On top of a camera drone a 41 mm ball with a laser rangefinder pans and tilts, and this fork carries it in sun and light dust. Heights count from the aircraft's ground plane, on the pan axis: the tilt axis is at z 128.6, and the ball's pivot discs end at x ±19, each with two 1.4 mm screws 3.3 mm either side of the tilt axis. A 12 x 18 x 4 mm ball bearing sits at z 99.3 to 103.3 in a pedestal whose top is at z 104.3. From below, a gear's 12 mm hub fills the bearing up to z 100.7 and is held by two 1.4 mm screws at x ±3.7. The stub of the gear's moulding gate stands on that hub at x 3.1, 2.8 mm aft of the pan axis; each pivot disc and its cap have theirs 4.5 mm above the tilt axis. Seven 0.4 mm wires, with an 8 x 2.8 mm plug, must pass from below into the right pivot. A knock puts 20 N on the ball from ahead. Make 30,000 a year.

Sunlight rules the material: ASA keeps its colour and toughness outdoors. I mould it in one piece, with two halves from the sides and slides above and below.

The spindle fits the bearing's bore and ends at z 101.0, 0.3 mm above the gear's hub. A 13.4 mm shoulder rests on the inner ring only, so that screwing on the gear clamps that ring. If spindle and hub met, they would together fill the ring's full 4 mm, while the ring may be 0.12 mm narrower and would then stay loose. With the narrowest ring 0.18 mm is still open between them. The neck above is 21 mm across and clears the pedestal by 0.2 mm.

A 3.2 x 8.6 mm way through the spindle passes the plug. From there a 3.1 mm groove in the neck's top leads the wires outward, and they climb inside the fork in the gap beside the ball, which narrows from 2.5 to 1.2 mm. The knock bends the spindle's shoulder with 20 x 25.3 = 506 N mm, under 4 MPa at 140 mm³. It also pulls the two gear screws with about 75 N, to be tested.

The arms are 10 mm wide and 3.2 mm thick at the pivots, with 15 mm bosses round the screws. The heads sink in, under a recess for a flush cap.

The part in CadQuery (millimetres):

```python
"""Head yoke."""

import math
import cadquery as cq

LID = 1.0
DRAFT = 1.0
LEAST_DRAFT = 0.6
TINY_PILOT = 1.1
TINY_HOLE = 1.6
SIDES = (1, -1)
TILT_Z = 128.6
BALL_R = 20.5
DISC_X = (17.6, 19)
DISC_SCREWS = 3.3
DISC_SEAT = 0.95
YOKE_HALF, YOKE_X, YOKE_BOSS, YOKE_CAP_R, YOKE_CAP_END = 5, 22.2, 7.6, 6.7, -6.2
NECK_R, NECK_Z = 10.5, (104.5, 109)
YOKE_OUTER = [(12.2, 105), (18.9, 112.6), (YOKE_X, 122)]
YOKE_INNER = [(12, 109), (16.4, 113.2), (DISC_X[1], 118.2)]
GEAR_GATE = (3.1, 2.8)
DISC_GATE = 4.5
PAN_BEARING = (12, 18, 4)
PAN_BEARING_Z = 99.3
PAN_SHOULDER = 13.4
# The spindle ends 0.3 short of the gear's hub, so that the gear's screws clamp the bearing's inner ring
SPINDLE_END, LEAD_WAY, GEAR_SCREWS = 101.0, (3.2, 8.6, 0.6), [(s * 3.7, 0) for s in SIDES]  # the way passes a JST SH 7 plug, 8 x 2.8


def taper(w0, w1, draft):
    return abs(w1 - w0) * math.tan(math.radians(draft))


def block(x0, x1, y0, y1, z0, z1):
    return cq.Workplane("XY", origin=(x0, y0, z0)).box(x1 - x0, y1 - y0, z1 - z0, centered=False)


def across_x(x):
    """A workplane across x, centred on the tilt axis."""
    return cq.Workplane("YZ", origin=(x, 0, TILT_Z))


def yoke_band(curve, low, high):
    """Half of the yoke's front view, closed at the middle."""
    start, through, end = curve
    return (
        cq.Workplane("XZ", origin=(0, 15, 0))
        .moveTo(0, low)
        .lineTo(start[0] - 1.5, low)
        .lineTo(*start)
        .threePointArc(through, end)
        .lineTo(end[0] + high, 140)
        .lineTo(0, 140)
        .close()
        .extrude(30)
    )


def yoke_cap_plan():
    r, foot = YOKE_CAP_R, YOKE_HALF - 0.9
    tail = (
        across_x(YOKE_X - LID)
        .polyline([(-foot, YOKE_CAP_END), (foot, YOKE_CAP_END), (r - 1.3, -2), (1.3 - r, -2)])
        .close()
        .extrude(LID + 1)
    )
    return (
        across_x(YOKE_X - LID)
        .circle(r)
        .extrude(LID + 1)
        .union(tail)
        .cut(block(0, 30, -10, 10, 100, TILT_Z + YOKE_CAP_END))
    )


def lead_way():
    width, length, r = LEAD_WAY
    z0, z1 = SPINDLE_END - 0.1, NECK_Z[1]
    grow = taper(z0, z1, LEAST_DRAFT)
    bottom = cq.Sketch().rect(width, length).vertices().fillet(r)
    top = cq.Sketch().rect(width + 2 * grow, length + 2 * grow).vertices().fillet(r + grow)
    return (
        cq.Workplane("XY", origin=(0, 0, z0))
        .placeSketch(bottom, top.moved(cq.Location(cq.Vector(0, 0, z1 - z0))))
        .loft(ruled=True)
    )


def yoke_reliefs():
    """The dish under the ball; and the wires' way up the spindle and along the fork."""
    dish = cq.Workplane("XY", origin=(0, 0, TILT_Z)).sphere(BALL_R + 0.6).intersect(block(-12, 12, -12, 12, 100, 112))
    groove = (
        cq.Workplane("XZ", origin=(0, 1.55, TILT_Z))
        .circle(BALL_R + 1.5)
        .extrude(3.1)
        .intersect(block(-DISC_X[1] + 0.02, DISC_X[1] - 0.02, -2, 2, 100, 121))
    )
    return [dish, lead_way(), groove]


def gear_pilots():
    """For the gear's screws, and a dimple for its gate's stub."""
    screws = cq.Workplane("XY", origin=(0, 0, SPINDLE_END - 1)).pushPoints(GEAR_SCREWS).circle(TINY_PILOT / 2).extrude(5.6)
    dimple = cq.Solid.makeCone(2.3 / 2, 2.3 / 2 - taper(0, 0.7, 10), 0.7, cq.Vector(*GEAR_GATE, SPINDLE_END - 0.1), cq.Vector(0, 0, 1))
    return [screws, cq.Workplane(obj=dimple)]


def make_neck():
    """The fork's round foot with the bearing's shoulder and the spindle."""
    (low, high), spindle, seat = NECK_Z, PAN_BEARING[0] / 2, PAN_BEARING_Z + PAN_BEARING[2]
    profile = (
        cq.Sketch()
        .polygon([
            (0, high), (NECK_R, high), (NECK_R, low + 0.15), (PAN_SHOULDER / 2, low), (PAN_SHOULDER / 2, seat),
            (spindle, seat), (spindle, SPINDLE_END + 0.3), (spindle - 0.3, SPINDLE_END), (0, SPINDLE_END), (0, high),
        ])
        .vertices(cq.selectors.NearestToPointSelector((NECK_R, high, 0)))
        .fillet(0.3)
        .reset()
        .vertices(cq.selectors.NearestToPointSelector((NECK_R, low + 0.15, 0)))
        .fillet(0.4)
        .reset()
    )
    return cq.Workplane("XZ").placeSketch(profile).revolve(360, (0, 0, 0), (0, 1, 0))


def make_head_yoke():
    """About the pan axis."""
    low, high = NECK_Z
    width, height, narrowing = 2 * YOKE_HALF + 0.4, TILT_Z - low, 2 * taper(0, 24, LEAST_DRAFT)
    boss_r = YOKE_BOSS + 0.1
    boss = cq.Solid.makeCone(boss_r, boss_r - taper(16, 24, DRAFT), 8, cq.Vector(16, 0, TILT_Z), cq.Vector(1, 0, 0))
    side = (
        cq.Workplane("YZ", origin=(0, 0, (low + TILT_Z) / 2))
        .rect(width, height)
        .workplane(offset=24)
        .rect(width - narrowing, height - narrowing)
        .loft(ruled=True)
        .union(cq.Workplane(obj=boss))
    )
    arm = side.intersect(yoke_band(YOKE_OUTER, low + 0.1, 0)).cut(yoke_band(YOKE_INNER, high - 0.05, 0.05))
    yoke = arm.union(arm.mirror("YZ")).union(make_neck())
    for relief in yoke_reliefs():
        yoke = yoke.cut(relief)

    # The gear's and the pivots' screws
    for pilot in gear_pilots():
        yoke = yoke.cut(pilot)
    screws = [(s * DISC_SCREWS, 0) for s in SIDES]
    seat_x, hole_x = DISC_X[1] + DISC_SEAT, DISC_X[1] - 1
    pivot = [
        yoke_cap_plan(),
        across_x(seat_x).pushPoints(screws).circle(3.1 / 2).extrude(YOKE_X - seat_x),
        across_x(hole_x).pushPoints(screws).circle(TINY_HOLE / 2).extrude(YOKE_X - hole_x),
        across_x(hole_x).center(0, DISC_GATE).circle(2.4 / 2).extrude(YOKE_X - hole_x),  # room for the gate stubs of disc and cap
    ]
    for tool in pivot:
        yoke = yoke.cut(tool).cut(tool.mirror("YZ"))
    return yoke


result = make_head_yoke()
```
